All distances run rearward from the stator stack's rear face.

- Job: close a small stepper motor, hold its rear bearing, and carry an encoder board and a cover.
- Outline of stack and cover: 56.4 mm square, each corner cut back to 18.8 mm from both centre lines, rounded 3 mm outside and 4.5 mm at the root.
- Stack bore 33.8 mm; the rotor has 0.08 mm of air and ends 2.3 mm inside.
- Bearing 22 mm across, 0.8 to 7.8 mm, sliding; 30 N across it. Spring and shim behind it take 1.3 mm and push with up to 58 N.
- Shaft end: 7.9 mm across, to 11 mm.
- Coil board: 25.05 mm from axis to flats, bore 35.3 mm, at 6.2 to 7.4 mm; its live pins reach 8 mm. Its socket, 10.9 × 6.3 mm, 18.8 mm from the axis at 67.5°, is plugged from behind.
- M2.5 screws every 90°: from the front at (15.8, 25.2), from behind at (-15.8, 25.2).
- Cover: bore 50.05 mm, 3.6 mm deep, seated at 11 mm on a 50 × 1.5 mm O-ring.
- Encoder board: underside at 14.2 mm, M2.5 screws on a 28 mm square turned by -22.5°.
- 20,000 a year.

Three things meet here: a bearing seat, a seal face and a way through for the wiring. One A380 die casting gives all three, with its seats turned afterwards.

On the stator side, a 33.78 mm spigot enters the stack by 1 mm and stays 1.3 mm clear of the rotor. The 22.01 mm pocket is turned from that same side, and its floor at 9.1 mm leaves exactly the room for spring and shim. The wall behind that floor is 1.9 mm thick, with a 13 mm hole round the shaft's end.

The window is 12 × 7.3 mm at the rear, about 0.5 mm clear of the socket all round. It widens toward the stator at 3°, so the die's core can draw.

Behind the wall stands a 50 mm rim, 3.2 mm high. It centres the cover and the O-ring. Four bosses, joined to the rim, carry the board; their turn of 22.5° puts the socket between two of them. All twelve holes are tapped M2.5, so one tap does.

The part in FreeCAD (millimetres):

```python
"""Rear bell. z runs rearward from the motor's mounting face; the stack's rear face is at z = 40."""

import math
import FreeCAD as App
import Part
from FreeCAD import Vector

FRAME = 56.4
STACK_Z1 = 40
COVER_Z0 = 51
RELIEF = 18.8  # from the axis to a relief's wall
LOBE_R = 3
ROOT_R = 4.5
TIE_AT = (RELIEF - LOBE_R, FRAME / 2 - LOBE_R)  # one tie screw; the others follow at 90 degrees
FREE_AT = (-TIE_AT[0], TIE_AT[1])  # the lobes between them take the cover screws
SCREW_D = 2.5
STOCK = 0.4  # on the faces that are turned
DRAFT_OUT = 1.5  # the sides of bells and cover lean a little
DRAFT_IN, DRAFT_BORE = 3, 2
CAST_R = 1
LEAD_IN = 0.3
BORE_D = 33.8
POLES = 8
YOKE = 24.6  # from the axis to a slot's back
BEARING_D = 22
BEARING_W = 7
POCKET_D = BEARING_D + 0.01  # H7
REAR_BEARING_Z = 40.8
WAVE_H = 1
SHIM_T = 0.3
POCKET_FLOOR_Z = REAR_BEARING_Z + BEARING_W + WAVE_H + SHIM_T
ROOM = 25.9  # from the axis to the flats of the octagonal room for the coil ends
ROOM_R, ROOM_FLOOR_R = 2, 0.8
REAR_FLOOR_Z = 49
HUB_D = 34.2
SPIGOT_D = BORE_D - 0.02
SPIGOT_IN = 1  # how far it enters the stator
SPIGOT_L = 1.4
REAR_HOLE_D = 13
RIM_D = 50  # the pilot for the cover
RIM_BORE = 47.6
RIM_H = 3.2
BOSS_D = 6.4
BOSS_PITCH = 28
BOARD_TURN = -180 / POLES  # of the encoder board and its bosses, so that the motor's socket stands between two of them
WINDOW_W, WINDOW_Y0, WINDOW_Y1 = 12, 15.1, 22.4  # lets the motor's socket through the rear bell
BOARD_Z = COVER_Z0 + RIM_H
HALF_POLE = 180 / POLES


def turned(point, angle):
    """A point of the plane, turned about the axis."""
    c, s = math.cos(math.radians(angle)), math.sin(math.radians(angle))
    return (point[0] * c - point[1] * s, point[0] * s + point[1] * c)


def slope(angle):
    return math.tan(math.radians(angle))


def pinwheel(point):
    return [turned(point, 90 * k) for k in range(4)]


def square(pitch):
    return pinwheel((pitch / 2, pitch / 2))


BOSSES = [turned(at, BOARD_TURN) for at in square(BOSS_PITCH)]


def rounded_polygon(corners, z):
    """A closed wire at height z; each corner is (x, y, radius)."""
    points = [Vector(x, y, z) for x, y, r in corners]
    arcs = []
    for i, point in enumerate(points):
        radius = corners[i][2]
        before = (points[i - 1] - point).normalize()
        after = (points[(i + 1) % len(points)] - point).normalize()
        half = before.getAngle(after) / 2
        inward = (before + after).normalize()
        reach = radius / math.tan(half)
        arcs.append((point + before * reach,
                     point + inward * (radius / math.sin(half) - radius),
                     point + after * reach))
    edges = []
    for i, arc in enumerate(arcs):
        edges.append(Part.LineSegment(arcs[i - 1][2], arc[0]).toShape())
        edges.append(Part.Arc(*arc).toShape())
    return Part.Wire(edges)


def revolved(points):
    """A solid of revolution about z from (radius, z) points."""
    outline = [Vector(r, 0, z) for r, z in points]
    face = Part.Face(Part.makePolygon(outline + outline[:1]))
    return face.revolve(Vector(0, 0, 0), Vector(0, 0, 1), 360)


def edges_at(shape, z):
    return [e for e in shape.Edges if abs(e.CenterOfMass.z - z) < 0.01]


def body_outline(z, inset=0):
    """The square with relieved corners that stack, bells and cover share."""
    side, relief = FRAME / 2 - inset, RELIEF - inset
    quarter = [(side, relief, LOBE_R - inset), (relief, relief, ROOT_R + inset), (relief, side, LOBE_R - inset)]
    return rounded_polygon([(*turned((x, y), 90 * k), r) for k in range(4) for x, y, r in quarter], z)


def octagon(apothem, z, radius):
    corner = (apothem / math.cos(math.radians(HALF_POLE)), 0)
    return rounded_polygon([(*turned(corner, HALF_POLE * (2 * k + 1)), radius) for k in range(POLES)], z)


def bell_hub(top, floor):
    height = floor - top
    return Part.makeCone(HUB_D / 2, HUB_D / 2 + height * slope(DRAFT_OUT), height, Vector(0, 0, top))


def bell_room(mouth, top, floor):
    """The room for the coil ends, round the bearing's hub."""
    inset = (floor - mouth) * slope(DRAFT_IN)
    room = Part.makeLoft([octagon(ROOM, mouth, ROOM_R), octagon(ROOM - inset, floor, ROOM_R - inset)], True, True)
    room = room.cut(bell_hub(top, floor))
    return room.makeFillet(ROOM_FLOOR_R, edges_at(room, floor))


def bell_core(top, floor, end, hole):
    """The cored bearing pocket and the hole through its floor, both with stock."""
    lean = slope(DRAFT_BORE)
    mouth, step = BEARING_D / 2 - STOCK * 0.75, floor - STOCK
    core = revolved([(0, top), (mouth, top), (mouth - (step - top) * lean, step), (hole / 2 - STOCK, step),
                     (hole / 2 - STOCK - (end - step) * lean, end), (0, end)])
    rim = max(edges_at(core, step), key=lambda e: e.Length)
    return core.makeFillet(CAST_R / 2, [rim])


def bell_turning(face, floor, end, hole):
    """What the lathe takes from a bell's stator side: joint face, spigot, bearing pocket and the hole in its floor."""
    c = LEAD_IN
    top = face - SPIGOT_IN
    root = top + SPIGOT_L
    outside = revolved([(FRAME, face), (YOKE, face), (YOKE, root), (SPIGOT_D / 2, root),
                        (SPIGOT_D / 2, top + c), (SPIGOT_D / 2 - c, top), (FRAME, top)])
    inside = revolved([(0, top), (POCKET_D / 2 + c, top), (POCKET_D / 2, top + c), (POCKET_D / 2, floor),
                       (hole / 2, floor), (hole / 2, end), (0, end)])
    return [outside, inside]


def recess_outline(z, inset=0):
    """The rim's bore, less the four bosses that reach in from it."""
    bore, boss, corner = RIM_BORE / 2 - inset, BOSS_D / 2 + inset, CAST_R - inset
    out = math.hypot(*BOSSES[0])
    # centre of the rounding between a boss's side and the bore, with the boss along x
    y = boss + corner
    x = math.sqrt((bore - corner) ** 2 - y ** 2)
    lean = math.atan2(y, x)
    middle = (lean - math.pi / 2) / 2
    mx, my = x + corner * math.cos(middle), y + corner * math.sin(middle)
    bx, by = bore * math.cos(lean), bore * math.sin(lean)
    edges = []
    for k in range(4):
        def at(px, py):
            return Vector(*turned((px, py), 45 + BOARD_TURN + 90 * k), z)

        edges += [
            Part.Arc(at(bx, -by), at(mx, -my), at(x, -boss)).toShape(),
            Part.LineSegment(at(x, -boss), at(out, -boss)).toShape(),
            Part.Arc(at(out, -boss), at(out - boss, 0), at(out, boss)).toShape(),
            Part.LineSegment(at(out, boss), at(x, boss)).toShape(),
            Part.Arc(at(x, boss), at(mx, my), at(bx, by)).toShape(),
            Part.Arc(at(bx, by), at(bore / math.sqrt(2), bore / math.sqrt(2)), at(by, bx)).toShape(),
        ]
    return Part.Wire(edges)


def rear_recess():
    """Leaves the rim, and four bosses for the encoder board."""
    recess = Part.makeLoft([recess_outline(BOARD_Z), recess_outline(COVER_Z0, RIM_H * slope(DRAFT_IN))], True, True)
    return recess.makeFillet(CAST_R / 2, edges_at(recess, COVER_Z0))


def window_outline(z, grow=0):
    x, y0, y1 = WINDOW_W / 2 + grow, WINDOW_Y0 - grow, WINDOW_Y1 + grow
    corners = [(-x, y0), (x, y0), (x, y1), (-x, y1)]
    return rounded_polygon([(*turned(at, BOARD_TURN), CAST_R + grow) for at in corners], z)


def rear_bell_casting():
    top, back = STACK_Z1 - SPIGOT_IN, COVER_Z0 + STOCK
    joint = STACK_Z1 - STOCK
    bell = Part.makeLoft([body_outline(back), body_outline(joint, (back - joint) * slope(DRAFT_OUT))], True, True)
    rim_r, rim_h = RIM_D / 2 + STOCK, BOARD_Z - back
    rim = Part.makeCone(rim_r, rim_r - rim_h * slope(DRAFT_IN), rim_h, Vector(0, 0, back))
    bell = bell.fuse(rim).removeSplitter()
    rim_foot = max(edges_at(bell, back), key=lambda e: e.Length)
    bell = bell.makeFillet(CAST_R / 2, [rim_foot])
    bell = bell.cut(rear_recess())
    bell = bell.fuse(bell_hub(top, REAR_FLOOR_Z)).removeSplitter()
    bell = bell.cut(bell_room(joint, top, REAR_FLOOR_Z))
    bell = bell.cut(bell_core(top, POCKET_FLOOR_Z, COVER_Z0, REAR_HOLE_D))
    # the window for the motor's socket; it runs on along the hub, for the latch
    window = Part.makeLoft([window_outline(COVER_Z0), window_outline(top, (COVER_Z0 - top) * slope(DRAFT_IN))], True, True)
    return bell.cut(window).removeSplitter()


bell = rear_bell_casting()
for cut in bell_turning(STACK_Z1, POCKET_FLOOR_Z, COVER_Z0, REAR_HOLE_D):
    bell = bell.cut(cut)

# seal face and pilot for the cover
bell = bell.cut(revolved([(FRAME, COVER_Z0), (RIM_D / 2, COVER_Z0), (RIM_D / 2, BOARD_Z - LEAD_IN),
                          (RIM_D / 2 - LEAD_IN, BOARD_Z), (FRAME, BOARD_Z)]))

for x, y in pinwheel(TIE_AT) + pinwheel(FREE_AT) + BOSSES:  # all M2.5
    bell = bell.cut(Part.makeCylinder(SCREW_D / 2, 2 * BOARD_Z, Vector(x, y, 0)))

result = bell.removeSplitter()
Part.show(result)
```
